Small job: a cover for the tip of a door lock in a delivery robot. The lock's 8 mm bolt rises through a 10 mm hole in a 3 mm steel plate that turns with the door, and stands 1.5 mm proud of it. Loose cables run above, and none may rest on the tip or catch on it.

The cover sits on the turning plate, centred on the hole. The plate has M3 threads 10 mm to each side of the hole's centre. Overhead, a fixed plate lies 14 mm above the turning one. Underneath, the lock's housing is only 4 mm away, so nothing should stick out below. The cover sees no load beyond a brushing cable. It is needed 2,000 times a year.

There is hardly any load, so shape and clearance decide. A plain round cap has no corners for a cable to catch on. It is turned from 6061 bar with chamfered edges, and its two screw holes are drilled in a jig.

The pocket is 10 mm across, like the hole in the plate, and 3.5 mm deep, which leaves 2 mm above the bolt's tip. At 30 mm in diameter the cap keeps 3.3 mm of metal on both sides of each 3.4 mm screw hole.

The height of 7 mm comes from the screws. With the plate's 3 mm it makes 10 mm, so a standard M3 × 10 fills the thread and ends flush underneath, away from the lock's housing. With its screw heads the cap stands under 9 mm high and passes below the fixed plate with 5 mm to spare.

The model, in OpenSCAD:

```openscad
// Bolt cap.

$fn = 96;

eps = 0.01;

clear_3 = 3.4;  // clearance hole
bolt_hole = 10;
bolt_cap = [30, 7];  // the cap keeps wires off the bolt's tip
bolt_room = 3.5;
bolt_cap_hole = 10;
edge = 0.5;


// A turned piece, d across and standing on z = 0, with chamfered ends.
module turned(d, height, edge = 0.5) {
    rotate_extrude()
        polygon([
            [0, 0],
            [d / 2 - edge, 0],
            [d / 2, edge],
            [d / 2, height - edge],
            [d / 2 - edge, height],
            [0, height]
        ]);
}


difference() {
    turned(bolt_cap[0], bolt_cap[1], edge);

    translate([0, 0, -eps])
        cylinder(d = bolt_hole, h = bolt_room + eps);

    for (x = [-bolt_cap_hole, bolt_cap_hole])
        translate([x, 0, -eps])
            cylinder(d = clear_3, h = bolt_cap[1] + 2 * eps);
}
```
